- A turning beam has two stations. At each one, a target under the beam must make its own inductive switch, so that the controller knows which side faces the operator.
- Switches: M12, facing up, 4 mm sensing range. Their faces lie 126 mm below the beam's flat steel underside, at radii of 332 and 240 mm.
- Between those radii runs a stop slide, 64 mm in diameter and centred on 285 mm. It rises 22 mm above the switch faces, and the targets pass it on either side.
- A fixed drive housing ends at a radius of 217 mm.
- A shelf that the targets sweep over lies 3 mm below the level of the switch faces.
- No load but its own weight. Spatter and dust.
- Two a machine, 120 a year.

A plain round bar does this job. It looks the same from every side, so it can't be welded on at a wrong angle, and one piece serves both radii.

I saw it from 20 mm S235 bar, which the switches sense well. It covers the 12 mm switch face with 4 mm to spare all round. At 332 mm it clears the slide by 332 - 10 - 317 = 5 mm, and at 240 mm by 253 - 250 = 3 mm.

The length is 124 mm. From the beam's underside this leaves 2 mm to the switch, half its range, and 5 mm over the shelf. The bar is welded to the beam and painted with it. It needs no bracket or slot, since the switch's own thread sets the gap.

CAD program (build123d, mm):

```python
"""Switch flag. One for each station."""

from build123d import *

AXIS_HEIGHT = 600
STRIKER_Z = 326
FLAG_D = 20
BEAM_HEIGHT = 300
BEAM_BOTTOM = AXIS_HEIGHT - BEAM_HEIGHT / 2
ON = (Align.CENTER, Align.CENTER, Align.MIN)


def rounds(spots, d, z, plane=Plane.XY, mode=Mode.ADD):
    """Cylinders square to a plane, between two heights above it."""
    with Locations(*[plane.location * Pos(x, y, min(z)) for x, y in spots]):
        Cylinder(d / 2, abs(z[1] - z[0]), align=ON, mode=mode)


d = FLAG_D
length = BEAM_BOTTOM - STRIKER_Z

with BuildPart() as bar:
    rounds([(0, 0)], d, (0, length))

result = bar.part
```
